Two ball bearings, 10 x 22 x 6, share a plain 22 mm bore. We need the spacer that stands between their outer rings.

The first bearing rests against a lip. The second is pressed in after it, and a circlip closes the bore. A steel sleeve, 13 across and 36 long within 0.05, already stands between the inner rings and turns with the spindle at 4,500 rpm. Whatever happens to the lengths in production, pressing the second bearing home must not push its balls sideways. Your spacer may touch the outer rings only; their inner edge lies at about 19 across.

It stands still, sealed in with the bearings, and carries only the push of assembly. Each machine has two such spindles, so 1,000 are needed a year.

Length is what matters here. If this spacer were longer than the 36 mm inner sleeve, the outer rings would be held further apart than the inner ones, and the balls would carry the difference. I make it 35.8 long, within 0.05. Even with both parts at their worst limits it stays 0.1 short.

It bears only assembly force, so aluminium 6061-T6 is enough. Tube with a 19 mm bore needs no boring: the outside is turned to 21.9 and the ends are faced. The part then slides freely into the 22 mm bore, and its 1.45 wall touches the outer rings alone. The turning sleeve inside is 13 across and stays 3 clear all round.

Chamfers of 0.3 on the outer edges help it into the bore.

CAD program (FreeCAD, mm):

```python
"""Outer sleeve. Between the outer rings."""

import FreeCAD as App
import Part
from FreeCAD import Vector

BOSS_END = 53
BEARING = (10, 22, 6)                               # 6900, sealed: bore, outside, width
LIP_D, LIP_W = 19, 2
BEARING_AT = (3, BOSS_END - LIP_W - BEARING[2])
SLEEVE_L = BEARING_AT[1] - BEARING_AT[0] - BEARING[2]
SLEEVE_PLAY = 0.2


def rims(part, radius):
    """The part's circular edges of that radius."""
    return [e for e in part.Edges
            if isinstance(e.Curve, Part.Circle) and abs(e.Curve.Radius - radius) < 0.001]


bore = LIP_D
outside = BEARING[1] - 0.1
length = SLEEVE_L - SLEEVE_PLAY
edge = 0.3

piece = Part.makeCylinder(outside / 2, length)
piece = piece.cut(Part.makeCylinder(bore / 2, length))
piece = piece.makeChamfer(edge, rims(piece, outside / 2))

result = piece
Part.show(result)
```
